First reduction gear after the motor in a robot vacuum's wheel drive. It is greased for life in a closed box and turns at about 2,930 rpm.

Heights are from the lower thrust face, z = 0:
- runs on a fixed 3 mm steel pin; upper thrust face at z 8.4
- driven by a 12-tooth pinion, module 0.6, 20°, shifted +0.3, on a 12.78 mm centre, full teeth z -0.4 to 2.7; this gear turns 2.5 times slower
- drives a 31-tooth wheel, module 0.7, unshifted, on a 15.26 mm centre, z 3.0 to 5.6, which turns 2.58 times slower
- gearbox floor at z -0.3
- 0.08 N·m at stall, with an allowance for losses further down the train
- 200,000 a year, at the lowest piece price

The ratios set the teeth: 2.5 x 12 = 30 on the wheel and 31 / 2.58 = 12 on the pinion. The centres agree, as 0.6 x (21 + 0.3) = 12.78 mm and 0.7 x (21.5 + 0.3) = 15.26 mm. So the wheel is unshifted and the pinion has +0.3, which also keeps 12 teeth from being undercut.

At stall the pinion carries 0.08 / 0.0042 = 19 N, about 35 MPa at its tooth roots with a form factor of 0.3. Moulded acetal stands that, and wheel and pinion come out as one piece.

The bore is 3.1 mm. The hub runs on above the pinion to the upper thrust face, with 0.15 mm of float at each end. The wheel's underside is recessed to leave a 1.8 mm web. Three gate pads stand there outside the hub, sunk 0.4 mm behind the thrust face, so a gate's pip rubs on nothing.

The part in CadQuery (millimetres):

```python
"""Gear A.

The part's z = 0 is its hub's lower end, 0.15 mm above the brief's z = 0, the lower thrust face.
The levels among the constants count from the wheel drive's own datum, where that thrust face lies at 50.1.
"""

from math import acos, cos, degrees, pi, radians, sin, tan
import cadquery as cq

WHEEL_MODULE, WHEEL_TEETH = 0.6, 30
PINION_MODULE, PINION_TEETH = 0.7, 12
PRESSURE_ANGLE = 20
PINION_SHIFT = 0.3  # modules
BACKLASH = 0.12  # modules, in each mesh
WHEEL_LEVELS = [(50.3, 52.6), (53.1, 55.7)]  # faces of gears A and B
PINION_OVERHANG = 0.3  # a pinion is wider than its wheel
GEAR_BORE, GEAR_HUB_D, GEAR_WEB, GEAR_RIM = 3.1, 5.8, 1.8, 1.8
GATES, GATE_PAD_D, GATE_PAD, GATE_PIP, GATE_R = 3, 2.2, 0.15, 0.4, 3.9
GEAR_FLOAT = 0.15  # at each end of a hub
PIN_BOSS_TOP = 50.1  # in the base
PIN_BOSS_UNDER = 58.5  # in the cover
RIB_DRAFT = 0.7
LEAD_IN = 0.3


def polar(radius, angle):
    return radius * cos(radians(angle)), radius * sin(radians(angle))


def boss(at, diameter, start, end, draft=RIB_DRAFT):
    """A round boss that narrows from its root at start."""
    height = abs(end - start)
    tip = diameter / 2 - height * tan(radians(draft))
    direction = cq.Vector(0, 0, 1 if end > start else -1)
    return cq.Workplane(obj=cq.Solid.makeCone(diameter / 2, tip, height, cq.Vector(*at, start), direction))


def teeth_plan(level, module, count, shift, first):
    """Involute spur teeth, the first one centred on the angle first."""
    pitch, alpha = module * count / 2, radians(PRESSURE_ANGLE)
    base, tip, root = pitch * cos(alpha), pitch + module * (1 + shift), pitch - module * (1.25 - shift)
    thickness = module * (pi / 2 + 2 * shift * tan(alpha) - BACKLASH / 2)

    def half(radius):
        roll = acos(min(base / radius, 1))
        return degrees(thickness / (2 * pitch) + tan(alpha) - alpha - tan(roll) + roll)

    start, step = max(base, root + 0.3 * module), 360 / count
    middle = (start + tip) / 2
    foot = min(half(start) + degrees(0.15 * module / root), step / 2 - 0.5)
    plan = cq.Workplane("XY", origin=(0, 0, level)).moveTo(*polar(root, first - foot))
    for angle in (first + k * step for k in range(count)):
        plan = (
            plan.lineTo(*polar(start, angle - half(start)))
            .threePointArc(polar(middle, angle - half(middle)), polar(tip, angle - half(tip)))
            .threePointArc(polar(tip, angle), polar(tip, angle + half(tip)))
            .threePointArc(polar(middle, angle + half(middle)), polar(start, angle + half(start)))
            .lineTo(*polar(root, angle + foot))
            .threePointArc(polar(root, angle + step / 2), polar(root, angle + step - foot))
        )
    return plan.close()


GEAR_FOOT = PIN_BOSS_TOP + GEAR_FLOAT

low, high = (z - GEAR_FOOT for z in WHEEL_LEVELS[0])
web = high - GEAR_WEB
pinion_top = WHEEL_LEVELS[1][1] + PINION_OVERHANG - GEAR_FOOT
hub_top = PIN_BOSS_UNDER - GEAR_FLOAT - GEAR_FOOT
rim_bore = WHEEL_MODULE * (WHEEL_TEETH - 2.5) - 2 * GEAR_RIM

wheel = teeth_plan(low, WHEEL_MODULE, WHEEL_TEETH, 0, 180 + 180 / WHEEL_TEETH).extrude(high - low)
pinion = teeth_plan(high, PINION_MODULE, PINION_TEETH, PINION_SHIFT, 0).extrude(pinion_top - high)

gear = (
    wheel.union(pinion)
    .cut(boss((0, 0), rim_bore, low, web, 2))
    .union(boss((0, 0), GEAR_HUB_D + 0.2, web, 0))
    .union(boss((0, 0), GEAR_HUB_D, pinion_top, hub_top))
)

# the bore, with a lead-in at its mouth
gear = gear.cut(cq.Workplane("XY").circle(GEAR_BORE / 2).extrude(hub_top))
gear = gear.cut(boss((0, 0), GEAR_BORE + 2 * LEAD_IN, 0, 1.5 * LEAD_IN, 45))

# the wheel is filled at the ends of three pads on its web, outside the thrust faces and sunk so far that a gate's pip touches nothing
gate_level = min(GATE_PIP, web - GATE_PAD)
for k in range(GATES):
    gear = gear.union(boss(polar(GATE_R, k * 360 / GATES), GATE_PAD_D, web, gate_level, 3))

result = gear
```
